- Outer track for two rows of balls in a linear guide, let into an aluminium carriage 49 mm long.
- Datum: the rail's middle. Ball centres at x 9.25, y ±4.25; balls 4 mm, 4.2 mm apart, touching at 45°. The rail's side is at x 9.
- The seat has two 45° flanks on the lines x + |y| = 19, and ends at x 13.5 and, at the bottom, y -7.9. Adhesive fills what is left.
- Load: 3 kN on a carriage side, shared by one row in each of its two inserts, so 2.1 kN a row.
- Balls enter and leave at both ends, at up to 0.23 m/s of carriage speed.
- The shop has no form wheels; it grinds from the ends.
- 12,000 a year.

With 2.1 kN on about nine fully loaded balls, each presses with some 235 N on a small spot. That asks for bearing steel: 100Cr6, milled soft from flat bar, hardened to 60 HRC, then ground.

The bar is 3.85 thick, 15 high and 49 long. Its back corners carry 1.6 mm chamfers that form the 45° flanks. Each row's line of force meets its flank square, through 1.9 mm of steel, so preload seats the insert with no play. The flat back stays 0.4 mm clear and cannot steal the contact.

The tracks have a radius of 2.08 mm, 0.52 of the ball. Near each end the radius grows by 0.03 mm over 4 mm, so a ball takes up load gradually; the last millimetre flares to 2.4. Both tracks are open at the ends, so a small wheel reaches half their length, 24.5 mm, from each side.

CAD program (CadQuery, mm):

```python
"""Raceway insert. X counts from the rail's middle. Each ball row presses one flank of its V-back square onto the carriage, so the preload leaves it no play."""

import math
import cadquery as cq

BALL_D = 4
BALL_X = 9.25
BALL_Y = 4.25
TRACK_R = 0.52 * BALL_D
TRACK_SHIFT = (TRACK_R - BALL_D / 2) * math.sin(math.radians(45))  # a track's centre lies past the ball's, so that they touch at 45 degrees
RUN_IN, RUN_IN_L, TRACK_MOUTH_R, TRACK_MOUTH_L = 0.03, 5, 2.4, 1  # a ball takes up its load over the run-in
INSERT_H, INSERT_BACK, INSERT_VEE = 15, 13.1, 1.6
CARRIAGE_L = 49
SIDES = (-1, 1)


def turned(points):
    """The half section (radius, z) of a round piece."""
    return cq.Workplane("XZ").polyline(points).close()


INSERT_TRACKS = [(BALL_X - TRACK_SHIFT, s * (BALL_Y - TRACK_SHIFT)) for s in SIDES]
TRACK_END = [(TRACK_R, CARRIAGE_L / 2 - RUN_IN_L), (TRACK_R + RUN_IN, CARRIAGE_L / 2 - TRACK_MOUTH_L), (TRACK_MOUTH_R, CARRIAGE_L / 2)]  # radius, z

end = [*TRACK_END, (0, CARRIAGE_L / 2)]
section = turned([*[(r, -z) for r, z in reversed(end)], *end])
track = section.revolve(360, (0, 0, 0), (0, 1, 0)).rotate((0, 0, 0), (0, 0, 1), 180)
bar = (
    cq.Workplane("XY", origin=(BALL_X, 0, 0))
    .box(INSERT_BACK - BALL_X, INSERT_H, CARRIAGE_L, centered=(False, True, True))
    .edges("|Z and >X")
    .chamfer(INSERT_VEE)
)
for x, y in INSERT_TRACKS:
    bar = bar.cut(track.translate((x, y, 0)))

result = bar
```
